We need the base of a chip placer, 150 a year. Datum: floor centre, x along the boards, y rearward, z up.

- Two size 25 rails: x ±610, 1,240 long about y 170, seats at z 1,005, M6 every 60.
- Two screw drives at x ±690: motor housings on z 957, y −550 to −470; tail housings on z 964, y 575 to 607.
- On z 698: conveyor stands at x ±400, y −265 and 206; lift at (0, −39), its posts at x ±170, y −169 and 91; camera stand (0, 325); nozzle stand (−260, 310); the conveyor's width motor, bolted at x 350 and 394, y 296; feeder banks at x 0, ±448, y −485, −380, 480, 585.
- On the deck, z 685: cover frame, M10 at x ±715, y −660, −416, 526, 660; bay rails, M6 at x 0, ±440, y −523, 623; air plate, M6 at x −695, −575, y −735.
- Boards up to 400 wide cross both sides between y −245 and 155, up to z 933. The side covers are open there from y −320 to 430, and the bed must leave that width free.
- Levelling feet, 24 mm studs, x ±620, y ±680, under z 130.
- Electrical plates bolt below z 130 at x ±554 and need the space between.

Each drive pushes up to 1,620 N along y. Parts must land within 0.05 mm. Covers leave x ±748, y ±838.

The gantry's push arrives a metre above the floor, so the bed needs mass and stiffness up to the rails. I cast it in grey iron; 150 a year pays for the pattern. It is stress-relieved before milling so that the seats stay put.

The deck is 34 mm thick with a grid of 26 mm ribs reaching 120 mm below its top. Two hollow legs with 32 mm walls carry it, thickened to 50 mm soles over the feet. Arches through the legs let cables and air pass. Above each leg a pier carries the rail, with a cored window for the boards.

Outer faces have 1.2° of draft. Rails, drives, conveyor, lift and feeder banks stand on raised, milled pads, so the deck between them stays as cast. Each rail lies against a 4 mm shoulder, and both seats are cut in one set-up, which makes them parallel. Pressed pins under the drive housings and feeder banks fix their places.

The part in FreeCAD (millimetres):

```python
"""Bed."""

import math
import FreeCAD as App
import Part
from FreeCAD import Vector

DRAFT = 1.2
DRILL_POINT = 140
BOND = 0.02
THREAD = {2: (0.4, 1.6, 2.4, 4.4), 3: (0.5, 2.5, 3.4, 6), 4: (0.7, 3.3, 4.5, 8), 5: (0.8, 4.2, 5.5, 10), 6: (1, 5, 6.6, 11),
          8: (1.25, 6.8, 9, 15), 10: (1.5, 8.5, 11, 18), 24: (3, 21, 26, 40)}  # pitch, tap drill, clearance, counterbore
GUIDE_25 = (23, 22, 6, (11, 9), 48, 84, 40, [(x, y) for x in (-17.5, 17.5) for y in (-17.5, 17.5)], 6, 8)
BALL_SCREW_Y = (25, 47, 64, (74, 49), 12, [(x, y) for x in (-26, 26) for y in (-15, 15)], 6, 25)
DOWEL = (6, 16)
DOWEL_IN = 8
HALF_DEPTH = 840
REAR_SHIFT = 100  # the rear bank stands further out than the front one
PANEL_Y = 553
FOOT_X = 620
FOOT_Y = 680
LUG_X = 715
LUG_Y = (-660, -416, 526, 660)
DECK, BED_LOW, BED_WALL, DECK_T, RIB_T, RIB_LOW, SOLE_T, PAD = 685, 130, 32, 34, 26, 565, 50, 698
BED_X, BED_Y, DECK_Y, ARCH = (530, 745), (-765, 790), (-535, 635), ((330, 500), (600, 540))  # arches of the inner and the outer wall: half span, top
RIB_X, RIB_Y = (-400, -135, 135, 400), (-521, -230, 50, 330, 621)
PIER_X, PIER_Y, PIER_TOP, PASSAGE_Y, PASSAGE_TOP = (581, 639), (-562, 806), 1000, (-330, 440), 942
CABLE_WAYS = [(x, y) for x in (-270, 270) for y in (-300, 400)]
FEEDER_WAYS = [(200, -316), (200, 416)]  # under the feeders' socket strips
DRAIN_D, DRAINS = 7, [(x, y) for x in (-480, 480) for y in (-150, 100, 380)]  # they also bolt the bed to the machine table
EARTH_POINT = (-205, 400, DECK)
CABINET_BOLTS = (554, (-510, -360))
AIR_X = (-735, -545)
AIR_BOLT_Y = -735
HEAD_Y = 0
Y_TRAVEL = (-420, 510)
Y_RAIL_X, Y_SEAT, Y_RAIL_LONG, Y_RAIL_MID, RAIL_PITCH = 610, 1005, 1240, 170, 60
Y_SHOULDER = 4
Y_SCREW_X = 690
Y_SCREW_Z = 1000
Y_DATUM = -470
Y_NUT = -17
HOUSING, HOUSING_LONG, HOUSING_BOLTS = 43, 80, [(x, z) for x in (-17, 17) for z in (-56, -31)]
TAIL = 36
TAIL_LONG = 32
TAIL_BOLT = 21
TAIL_ROWS = (6, 26)
BUFFER = 18
HOUSING_DOWELS = (-12, -68)
TAIL_DOWEL = 12
LANE_Y = -245
LANE_RANGE = (50, 400)
RAIL_T = 10
STAND_X = 400
STAND_T = 20
STAND_BOLT = 66
SHAFT_OFF = 28
BUSH = (32, 42)
REAR_STAND_Y = LANE_Y + LANE_RANGE[1] + RAIL_T + (STAND_T + BUSH[1]) / 2
WIDTH_MOTOR_Y = 274
TABLE_Y = (-243, 165)
LIFT_POSTS = (170, 130)
LIFT_BOLT = 20
TABLE_MID = sum(TABLE_Y) / 2
CAMERA_Y = 290
STATION_AT = (-260, 310)
BANK_BOLTS = ((-448, 0, 448), (-485, -380))
LEFT = Vector(-1, 0, 0)
BACK = Vector(0, 1, 0)
UP = Vector(0, 0, 1)
DOWN = Vector(0, 0, -1)
BOTH = (-1, 1)


def mid(size, centre=0):
    return centre - size / 2, centre + size / 2


def row(count, pitch, centre=0):
    return [centre + (k - (count - 1) / 2) * pitch for k in range(count)]


def grid(xs, ys, zs):
    listed = lambda v: v if isinstance(v, (list, tuple)) else [v]
    return [(x, y, z) for x in listed(xs) for y in listed(ys) for z in listed(zs)]


def arched(x, foot, head, low, top, r):
    """A prism along x, from foot at low to head at top; r rounds its upper corners."""
    corners = [(foot[0], low), (foot[1], low), (head[1], top), (head[0], top), (foot[0], low)]
    face = Part.Face(Part.makePolygon([Vector(min(x), y, z) for y, z in corners]))
    body = face.extrude(Vector(max(x) - min(x), 0, 0))
    edges = [e for e in body.Edges
             if abs(e.tangentAt(e.FirstParameter).x) > 0.5 and e.CenterOfMass.z > (low + top) / 2]
    return body.makeFillet(r, edges)


def drafted(start, end, u, v, r):
    """A cast block that has these sides at start, rounded by r, and narrows by the draft toward end."""
    u, v = sorted(u), sorted(v)
    inset = abs(end - start) * math.tan(math.radians(DRAFT))
    (low, a), (high, b) = sorted([(start, 0), (end, inset)])
    # the wedge rises along y, so it is stood up afterwards
    body = Part.makeWedge(u[0] + a, low, -v[1] + a, -v[1] + b, u[0] + b,
                          u[1] - a, high, -v[0] - a, -v[0] - b, u[1] - b)
    body.rotate(Vector(0, 0, 0), Vector(1, 0, 0), 90)
    return body.makeFillet(r, [e for e in body.Edges if abs(e.tangentAt(e.FirstParameter).z) > 0.5])


def holes(points, way, d, depth):
    return [Part.makeCylinder(d / 2, depth, Vector(*p), way) for p in points]


def drilling(points, way, d, depth, thread, thread_depth):
    mouth = Part.makeCylinder(thread / 2, thread_depth, Vector(0, 0, 0), way)
    drill = Part.makeCylinder(d / 2, depth - thread_depth, way * thread_depth, way)
    tip = Part.makeCone(d / 2, 0, d / 2 / math.tan(math.radians(DRILL_POINT / 2)), way * depth, way)
    room = mouth.fuse([drill, tip]).removeSplitter()
    return [room.translated(Vector(*p)) for p in points]


def tapped(points, way, m, depth):
    """Blind threads, drilled two pitches deeper."""
    return drilling(points, way, THREAD[m][1], depth + 2 * THREAD[m][0], m, depth)


def reamed(points, way, d, depth):
    """Blind holes for pins, drilled 1 deeper."""
    return drilling(points, way, round(d - 0.2, 1), depth + 1, d, depth)


def pin_holes(points, way):
    """In a casting: the pins are pressed in."""
    return reamed(points, way, DOWEL[0] - BOND, DOWEL_IN)


BANKS = [App.Placement(), App.Placement(Vector(0, REAR_SHIFT, 0), App.Rotation(UP, 180))]
Y_DRIVES = [App.Placement(Vector(s * Y_SCREW_X, Y_DATUM, Y_SCREW_Z), App.Rotation(LEFT, UP, BACK, "ZXY")) for s in BOTH]
Y_NUT_AT = HEAD_Y + Y_NUT - Y_DATUM
Y_TAIL = Y_NUT_AT + Y_TRAVEL[1] - HEAD_Y + BALL_SCREW_Y[2] + BUFFER
Y_TAILS = [at * App.Placement(Vector(0, 0, Y_TAIL), App.Rotation()) for at in Y_DRIVES]
Y_RAIL_HOLES = row(21, RAIL_PITCH)
STAND_XS, STAND_YS = [s * STAND_X for s in BOTH], (LANE_Y - RAIL_T - STAND_T / 2, REAR_STAND_Y + STAND_T / 2)


def moved(places, points):
    return [tuple(at.multVec(Vector(*p))) for at in places for p in points]


def mirrored(values):
    return sorted({s * v for v in (values if isinstance(values, (list, tuple)) else [values]) for s in BOTH})


HOUSING_FEET = [(x, -HOUSING, z) for x, z in HOUSING_BOLTS]
TAIL_FEET = grid(mirrored(TAIL_BOLT), -TAIL, TAIL_ROWS)
HOUSING_PINS, TAIL_PINS, BANK_PINS = grid(0, -HOUSING, HOUSING_DOWELS), grid(mirrored(TAIL_DOWEL), -TAIL, TAIL_LONG / 2), grid(BANK_BOLTS[0][::2], sum(BANK_BOLTS[1]) / 2, PAD)
Y_EDGE = Y_RAIL_X - GUIDE_25[0] / 2
STAND_BOLTS = [(x + s * STAND_BOLT, y, PAD) for x in STAND_XS for y in STAND_YS for s in BOTH]
UPRIGHTS = [(0, CAMERA_Y + 35), STATION_AT]
UPRIGHT_BOLTS = [(x + s * STAND_BOLT, y, PAD) for x, y in UPRIGHTS for s in BOTH]
WIDTH_BOLTS = grid(row(2, 44, STAND_X - SHAFT_OFF), WIDTH_MOTOR_Y + 22, PAD)
POST_POINTS = grid(mirrored(LIFT_POSTS[0]), row(2, 2 * LIFT_POSTS[1], TABLE_MID), PAD)
LIFT_BOLTS = grid(mirrored(LIFT_BOLT), row(2, 2 * LIFT_BOLT, TABLE_MID), PAD)
BANK_POINTS = grid(*BANK_BOLTS, PAD)
BAY_RAIL_POINTS = grid(row(3, 440), -PANEL_Y + 30, DECK)
LUG_POINTS = grid(mirrored(LUG_X), LUG_Y, DECK)
FOOT_POINTS = grid(mirrored(FOOT_X), mirrored(FOOT_Y), BED_LOW)
CABINET_POINTS = grid(mirrored(CABINET_BOLTS[0]), CABINET_BOLTS[1], BED_LOW)
AIR_POINTS = grid((AIR_X[0] + 40, AIR_X[1] - 30), AIR_BOLT_Y, DECK)
DECK_PADS = [(mid(170, x), mid(44, y), DECK, PAD) for x in STAND_XS for y in STAND_YS] + [(mid(44, x), mid(44, y), DECK, PAD) for x, y, _ in POST_POINTS]
DECK_PADS += [(mid(70, x), mid(150, y), DECK, PAD) for x, y, _ in moved(BANKS, grid(BANK_BOLTS[0], sum(BANK_BOLTS[1]) / 2, 0))]
DECK_PADS += [(mid(76), mid(76, TABLE_MID), DECK, PAD), *[(mid(170, x), mid(44, y), DECK, PAD) for x, y in UPRIGHTS],
              (mid(84, STAND_X - SHAFT_OFF), mid(56, WIDTH_MOTOR_Y + 18), DECK, PAD)]
TOP_PADS = [pad for s in BOTH for pad in ((mid(44, s * Y_RAIL_X), mid(Y_RAIL_LONG + 6, Y_RAIL_MID), PIER_TOP, Y_SEAT + Y_SHOULDER),
                                          (mid(88, s * Y_SCREW_X), mid(84, Y_DATUM - HOUSING_LONG / 2), Y_SCREW_Z - HOUSING - 5, Y_SCREW_Z - HOUSING),
                                          (mid(62, s * Y_SCREW_X), mid(TAIL_LONG + 6, Y_DATUM + Y_TAIL + TAIL_LONG / 2), Y_SCREW_Z - TAIL - 5, Y_SCREW_Z - TAIL))]


def bed_casting(stock=0):
    """The bed without its cores: parted at the deck, with stock on its pads."""
    deck = drafted(DECK, DECK - DECK_T, mid(2 * BED_X[0] + 20), DECK_Y, 5)
    bodies, arches = [], []
    for x in RIB_X:
        bodies.append(drafted(DECK - 1, RIB_LOW, mid(RIB_T, x), (RIB_Y[0], RIB_Y[-1]), 4))
    for y in RIB_Y:
        bodies.append(drafted(DECK - 1, RIB_LOW, mid(2 * BED_X[0] + 30), mid(RIB_T, y), 4))
    for s in BOTH:
        bodies.append(drafted(DECK, BED_LOW, [s * x for x in BED_X], BED_Y, 20))
        for wall, (half, top) in zip(BED_X, ARCH):
            arches.append(arched((s * wall, s * sum(BED_X) / 2), (-half - 10, half + 10), (-half, half), BED_LOW, top, 60))
        bodies.append(drafted(DECK, PIER_TOP, [s * x for x in PIER_X], PIER_Y, 12))
    for x, y, foot, top in DECK_PADS + TOP_PADS:
        if DECK < foot < PIER_TOP:
            inward = math.copysign(Y_RAIL_X, x[0])
            outward = max(x, key=abs) + math.copysign(10, x[0])
            bodies.append(drafted(DECK, foot, (inward, outward), (y[0] - 8, y[1] + 8), 12))
        bodies.append(drafted(foot, top + stock, x, y, 6))
    return deck.multiFuse(bodies).removeSplitter().cut(arches)


def leg_core(s):
    """The hollow of a leg and of its motor's pedestal; it leaves a sole for each foot, and ends below in its print."""
    roof, low = DECK - DECK_T, BED_LOW - 60
    core = drafted(roof, low, (s * (BED_X[0] + BED_WALL), s * (BED_X[1] - BED_WALL)), (BED_Y[0] + BED_WALL, BED_Y[1] - BED_WALL), 20)
    for end in BOTH:
        core = core.cut(drafted(low, BED_LOW + SOLE_T, mid(300, s * FOOT_X), (end * (FOOT_Y - 45), end * HALF_DEPTH), 5))
    pedestal = drafted(roof, Y_SCREW_Z - HOUSING - 32, (s * (Y_RAIL_X + 5), s * (BED_X[1] - BED_WALL - 5)), mid(56, Y_DATUM - HOUSING_LONG / 2), 12)
    return core.fuse(pedestal).removeSplitter()


def passage_core(s):
    """The window in a Y support through which the boards run, with a print on each side."""
    core = arched(mid(2 * BED_X[1]), (PASSAGE_Y[0] - 8, PASSAGE_Y[1] + 8), PASSAGE_Y, DECK, PASSAGE_TOP, 15)
    return core.common(drafted(DECK, PIER_TOP, mid(140, s * Y_RAIL_X), BED_Y, 5))


def bed_cores():
    return [core(s) for core in (leg_core, passage_core) for s in BOTH]


bed = bed_casting().cut(bed_cores())
for s in BOTH:
    corner = Vector(min(s * Y_EDGE, s * PIER_X[1]), PIER_Y[0], Y_SEAT)
    bed = bed.cut(Part.makeBox(PIER_X[1] - Y_EDGE, PIER_Y[1] - PIER_Y[0], Y_SHOULDER, corner))
bed = bed.removeSplitter()

tools = pin_holes(moved(Y_DRIVES, HOUSING_PINS) + moved(Y_TAILS, TAIL_PINS) + moved(BANKS, BANK_PINS), DOWN)
for points, d in ((CABLE_WAYS + FEEDER_WAYS, 25), (DRAINS, DRAIN_D)):
    tools += holes([(x, y, DECK) for x, y in points], DOWN, d, DECK_T)
tools += tapped(grid(mirrored(Y_RAIL_X), [Y_RAIL_MID + y for y in Y_RAIL_HOLES], Y_SEAT), DOWN, 6, 14)
tools += tapped(moved(Y_DRIVES, HOUSING_FEET) + STAND_BOLTS + UPRIGHT_BOLTS + moved(BANKS, BANK_POINTS), DOWN, 8, 18)
tools += tapped(moved(Y_TAILS, TAIL_FEET) + LIFT_BOLTS + [EARTH_POINT], DOWN, 5, 14)
tools += tapped(WIDTH_BOLTS + AIR_POINTS + moved(BANKS, BAY_RAIL_POINTS), DOWN, 6, 13)
tools += tapped(POST_POINTS + LUG_POINTS, DOWN, 10, 18)
tools += tapped(moved(BANKS, CABINET_POINTS), UP, 8, 18)
tools += holes(FOOT_POINTS, UP, 24, SOLE_T)

result = bed.cut(tools)
Part.show(result)
```
